In a robot's outer arm a small servo motor stands shaft down over a greased reducer, and this part seats the motor and seals the grease in; the yearly number is 1,000. Counting heights from the arm's seat, which is 74 mm across, the arm has a 52 mm bore 16 mm deep, four M4 threads on a 62 mm circle at 60, 120, 240 and 300 degrees, and a 3 mm pin on the same circle at 90 degrees. A 22 mm hub turns in the bore, up to 6 mm below the seat. The motor is 40 mm square, with a 30 mm pilot 2.5 mm high, an 8 mm shaft and four holes for M4 on a 46 mm circle at 45 degrees; it peaks at about 1.4 N m.

The motor's screws set the shape here. Their 46 mm circle lies inside the 52 mm bore, so a through thread would let grease past the O-ring. The M4 threads are therefore blind, 8.2 mm deep, and the spigot reaches 8 mm down to give them metal.

The piece is turned from 6061-T6. Its flange is 72 mm across and 7 mm thick, which fits the seat and keeps the fixing screws' heads clear of the motor. The spigot is 0.04 mm under the bore and centres the motor; the pin's hole is 3.1 mm and only sets the angle.

An 18 mm seat, 5 mm deep, takes a shaft seal. It opens into a recess 5 mm below the arm's seat, which leaves 1 mm to the turning hub. The O-ring groove lies near the spigot's tip, below the blind holes.

The part in OpenSCAD (millimetres):

```openscad
// Elbow motor flange.

$fn = 192;

eps = 0.01;

clear_4 = 4.5;   // clearance hole for M4
core_4 = 3.3;    // tapping drill for M4
pitch_4 = 0.7;
groove_w = 2;
groove_deep = 1.15;
play = 0.04;
lead_in = 0.5;

// Motor
motor_pilot = 30;
motor_pilot_h = 2.5;
motor_circle = 23;
motor_screw = 4;
motor_shaft = 8;

// Gear
gear_inner_circle = 31;
gear_screw = 3;

// Flange
flange_d = 72;
flange_t = 7;
flange_spigot = 52;
flange_spigot_h = 8;
flange_seal = 18;
flange_seal_z = -5;
flange_seal_w = 5;
flange_blind = 8.2;
flange_screws = [60, 120, 240, 300];

flange_pin_play = 0.1;  // the spigot centres a motor flange; the pin only clocks it
spigot_rim = 6;
groove_land = 1.5;

// The profile with a chamfer at each of the numbered corners.
function broken(profile, corners, size = lead_in) =
    let (n = len(profile))
    [for (k = [0 : n - 1])
        let (p = profile[k], near = [profile[(k + n - 1) % n], profile[(k + 1) % n]])
        each (len([for (c = corners) if (c == k) c]) > 0
            ? [for (q = near) p + (q - p) * size / norm(q - p)]
            : [p])];

// Places its children on a bolt circle.
module circle_of(radius, angles) {
    for (a = angles)
        translate([radius * cos(a), radius * sin(a), 0])
            children();
}

module hole(d, z0, z1) {
    translate([0, 0, z0])
        cylinder(d = d, h = z1 - z0);
}

// A blind thread from face down to end, drilled three pitches deeper.
module tapped(size, core, pitch, face, end) {
    hole(size, end, face + eps);
    hole(core, end - 3 * pitch, end + eps);
}

// z = 0 is the face that lies on the joint; the motor stands on top.
module flange_profile() {
    low = -flange_spigot_h;
    spigot = (flange_spigot - play) / 2;
    seal = flange_seal / 2;
    pilot = motor_pilot / 2;
    way = motor_shaft / 2 + 2;
    floor_z = flange_t - motor_pilot_h - 0.5;
    rim = flange_spigot / 2 - spigot_rim;
    back = flange_seal_z + flange_seal_w;

    polygon(broken([
        [seal, flange_seal_z],
        [rim, flange_seal_z],
        [rim, low],
        [spigot, low],
        [spigot, 0],
        [flange_d / 2, 0],
        [flange_d / 2, flange_t],
        [pilot, flange_t],
        [pilot, floor_z],
        [way, floor_z],
        [way, back],
        [seal, back]
    ], [0, 3, 6, 7]));
}

// The spigot's O-ring groove.
module flange_groove() {
    translate([flange_spigot / 2 - groove_deep, groove_land - flange_spigot_h])
        square([groove_deep + 1, groove_w]);
}

difference() {
    rotate_extrude()
        difference() {
            flange_profile();
            flange_groove();
        }

    circle_of(gear_inner_circle, flange_screws)
        hole(clear_4, -eps, flange_t + eps);

    // The arm's pin is as thick as the reducer's M3 screws and sets the flange's angle.
    translate([0, gear_inner_circle, 0])
        hole(gear_screw + flange_pin_play, -eps, flange_t + eps);

    // inside the O-ring no hole goes through
    circle_of(motor_circle, [45 : 90 : 315])
        tapped(motor_screw, core_4, pitch_4, flange_t, flange_t - flange_blind);
}
```
